In a robot car's battery tray, this piece takes the current from one end of an 18650 cell to a soldered lead.

Datum: the cell's axis, on the tray's flat end wall.
- A Ø3 eyelet on the axis clamps the piece to the wall. At one of the two places it also clamps a spring with a Ø10 base.
- Cell: up to Ø18.6; it must not touch the solder joint.
- Tray floor 9.2 mm below the axis, side wall 9.45 mm beside it, opening for the lead in the corner between them. The opening also cuts about 0.6 mm into the end wall, up to 3.4 mm above the floor, which leaves room for wire and solder behind the piece.
- Lead: 20 AWG, soldered before the cells go in.
- Current: 1.1 A running, 6.4 A peak.
- Room along the cell: 0.3 mm.
- 6,000 a year, the same piece at both places.

The only free spot for solder is the corner of the bay, outside the round cell. That gives the tag its shape: a disc on the axis and a tail that points diagonally down.

The disc is Ø10, so the spring's base has metal under it all round, with a Ø3.1 hole for the eyelet. The solder eye, Ø1.2, sits 10.8 mm from the axis, and its near edge is 0.9 mm outside the largest cell. At 45° the eye lies 7.6 mm down and 7.6 mm across. With the tail's 1.5 mm end radius it reaches 9.1 mm both ways, just inside floor and wall.

I stamp it from 0.3 mm brass strip, which solders well and fills the room allowed, and nickel plate it for a clean contact. The 3 mm tail has a section of 0.9 mm² and about 0.4 mΩ, so 6.4 A warms it by less than 0.02 W. The disc is round about the eyelet, so in the other bay the same tag is simply swung to the opposite corner.

CAD program (FreeCAD, mm):

```python
"""Contact tag. Z is the cell's axis, with the end wall at z = 0; the tail is drawn along +Y and points diagonally down in the tray."""

import FreeCAD as App
import Part
from FreeCAD import Vector

CONTACT_T, CONTACT_W, CONTACT_HOLE = 0.3, 10, 3.1  # contacts
TAG_L = 10.8
TAG_W = 3
TAG_HOLE = 1.2

tag = Part.makeCylinder(CONTACT_W / 2, CONTACT_T)
tail = Part.makeBox(TAG_W, TAG_L, CONTACT_T, Vector(-TAG_W / 2, 0, 0))
tail_end = Part.makeCylinder(TAG_W / 2, CONTACT_T, Vector(0, TAG_L, 0))
tag = tag.multiFuse([tail, tail_end]).removeSplitter()

# upright edges where the tail meets the disc
corners = [
    e for e in tag.Edges
    if abs(e.CenterOfMass.z - CONTACT_T / 2) < 1e-4 and 1 < e.CenterOfMass.y < CONTACT_W / 2
]
tag = tag.makeFillet(1, corners)

tag = tag.cut(Part.makeCylinder(CONTACT_HOLE / 2, CONTACT_T + 2, Vector(0, 0, -1)))
tag = tag.cut(Part.makeCylinder(TAG_HOLE / 2, CONTACT_T + 2, Vector(0, TAG_L, -1)))

result = tag
Part.show(result)
```
